This part joins a balancer's pull rod to a pin on a robot's arm.

- Datum: the pin's axis; the rod's axis crosses it squarely.
- On the pin sits a spherical roller bearing, 40 x 90 x 33 mm, central in the part. A seal stands on each side: 55 x 90 x 8 and 55 x 80 x 8 mm.
- The rod's shoulder lies 98 mm from the pin's axis. Ahead of it the rod has an M36 x 2 thread, then a plain tip 32 mm across, from 62 to 52 mm.
- Pull: 19 to 38 kN, while it rocks through about 185 degrees.
- Room: a fork 63 mm wide, and 66 mm radius about the pin.
- The bearing needs grease; the thread must not turn.
- 3,000 a year.

A ring that runs out into a solid shank suits a sand casting, and ductile iron takes a pull that swings between 19 and 38 kN but never reverses. The ring's radius is 58 mm, which leaves about 13 mm round the bearing. Its two sides, less the grease holes, have some 1,190 mm², so 38 kN gives 32 MPa, with ring bending on top.

The body is 50 mm wide. The 90 mm bore is open on one side and takes the bearing and then the larger seal. On the other side an 80 mm bore for the smaller seal leaves a shoulder that the bearing stops against, so the main bore is cut from one side.

The shank is faced at 98 mm for the rod's shoulder and tapped 40 mm deep. Two M8 set screws, 57 mm from the pin, bear on the plain tip and spare the thread. Two M6 holes take grease to the middle of the bearing's outer ring, so the bearing must be of the kind with a groove and holes there.

The part in CadQuery (millimetres):

```python
"""Rod eye."""

import math
import cadquery as cq

STOCK = 3  # machining stock on castings
HUB_PRESS = 0.03  # interference of the bore round the bearing, on the diameter
BEARING = 90  # outside diameter of the spherical roller bearing 22308
SEAL = 80  # outside diameter of the eye outer seal
EYE = [(0, 0, 58), (86, -20, 12), (86, 20, 12)]
EYE_WIDTH, EYE_SHANK = 50, 98
EYE_LOCK = 41  # from the shank's end to the set screws that bear on the rod's plain tip


def polar(radius, angle, centre=(0, 0)):
    return centre[0] + radius * math.cos(angle), centre[1] + radius * math.sin(angle)


# cast outline round the eye and the two corners of the shank
eye_r = EYE[0][2]
u, v, corner_r = EYE[2]
u += STOCK
lean = math.atan2(v, u) + math.acos((eye_r - corner_r) / math.hypot(u, v))
half = EYE_WIDTH / 2

blank = (
    cq.Workplane("XZ")
    .moveTo(u + corner_r, v)
    .threePointArc(polar(corner_r, lean / 2, (u, v)), polar(corner_r, lean, (u, v)))
    .lineTo(*polar(eye_r, lean))
    .threePointArc((-eye_r, 0), polar(eye_r, -lean))
    .lineTo(*polar(corner_r, -lean, (u, -v)))
    .threePointArc(polar(corner_r, -lean / 2, (u, -v)), (u + corner_r, -v))
    .close()
    .extrude(half, taper=2)
    .mirror("XZ", union=True)
)

# machined end of the shank
shank_end = cq.Workplane("YZ", origin=(EYE_SHANK, 0, 0))
end_face = shank_end.rect(90, 100).extrude(STOCK + 1)

# bearing bore and seal bore, with lead-in chamfers
bore_r = (BEARING - HUB_PRESS) / 2
seal_r = SEAL / 2
bores = (
    cq.Workplane("XY")
    .polyline([
        (0, -half), (bore_r + 1, -half), (bore_r, 1 - half), (bore_r, 16.5),
        (seal_r, 16.5), (seal_r, half - 1), (seal_r + 1, half), (0, half),
    ])
    .close()
    .revolve(360, (0, 0, 0), (0, 1, 0))
)

# threaded socket for the rod
rod_thread = cq.Workplane("YZ", origin=(EYE_SHANK, 0, 0)).circle(36 / 2).extrude(-40)
rod_core = cq.Workplane("YZ", origin=(EYE_SHANK, 0, 0)).circle((36 - 2) / 2).extrude(-48)

# grease holes in the eye
grease_core = cq.Workplane("XY").circle((6 - 1) / 2).extrude(eye_r, both=True)
grease_thread = (
    cq.Workplane("XY")
    .workplane(offset=eye_r - 11)
    .circle(6 / 2)
    .extrude(11)
    .mirror("XY", union=True)
)

# set screws, from both sides into the rod's socket
set_screws = (
    cq.Workplane("XZ", origin=(EYE_SHANK - EYE_LOCK, 0, 0))
    .circle(8 / 2)
    .extrude(half, both=True)
)

result = (
    blank
    .cut(end_face)
    .cut(bores)
    .cut(rod_thread)
    .cut(rod_core)
    .cut(grease_core)
    .cut(grease_thread)
    .cut(set_screws)
)
```
